A 50 Hz current transformer feeds a trip unit, and its winding must not exceed about 300 ampere-turns however high the main current rises. This part is the magnetic bypass over one winding. It bridges two core ears with flat, level ends, each 4.5 mm long and 13 mm wide, with outer edges 66 mm apart; the winding between them, 19.2 mm wide, lies flush. An insulating film of 0.1 mm separates bypass and ears. Above the film there is 3.05 mm of room to the case. Sideways from the centre line, the lid leaves 11 mm on the lead side, where two leads rise at mid-length, 8.5 mm out. Each product holds six, so 12,000 a year are wanted.

Alternating flux calls for laminated electrical steel. Strips of 0.5 mm are stamped and interlocked into a stack, so no glue or rivet is needed. Six sheets make 3 mm, the most that goes under the case wall. Ordinary strip may run 8% thick, though, and six such sheets make 3.24 mm, 0.19 mm more than the room. So the strip is ordered at 0.46 to 0.50 mm, the thinner half of the ordinary range. Six sheets then make 3.00 mm at most, which leaves 0.05 mm for burrs, and the finished stack is gauged to no more than 3.05 mm, burrs included.

The length is 66 mm, flush with the ears' outer edges, so the whole of each ear face is used. The width of 21 mm gives 58 to 63 mm² of section, as the strip's thickness falls, against an ear's 58.5 mm². At 300 ampere-turns, the two film gaps of 0.1 mm alone would pass 4π·10⁻⁷ × 300/0.0002 = 1.9 T, so the bypass takes flux freely until the iron itself fills.

A notch 10 mm wide and 3.5 mm deep in one long edge lets the leads out. It leaves 48 to 52.5 mm², where the strip saturates first.

CAD program (OpenSCAD, mm):

```openscad
// CT shunt.

$fn = 96;

ct_shunt = [66, 21, 3];  // six sheets of 0.46 to 0.50; the stack is 3.05 at most, with burrs
ct_notch = 3.5;
eps = 0.01;

module rounded_rect(wide, high, radius) {
    offset(r = radius)
        square([wide - 2 * radius, high - 2 * radius], center = true);
}

// A flat piece on z = 0.
module plate(thick) {
    linear_extrude(height = thick)
        children();
}

module lead_notch() {
    translate([0, ct_shunt[1] / 2])
        rounded_rect(10, 2 * ct_notch, radius = 2);
}

plate(ct_shunt[2])
    difference() {
        rounded_rect(ct_shunt[0], ct_shunt[1], radius = 1);
        lead_notch();
    }
```
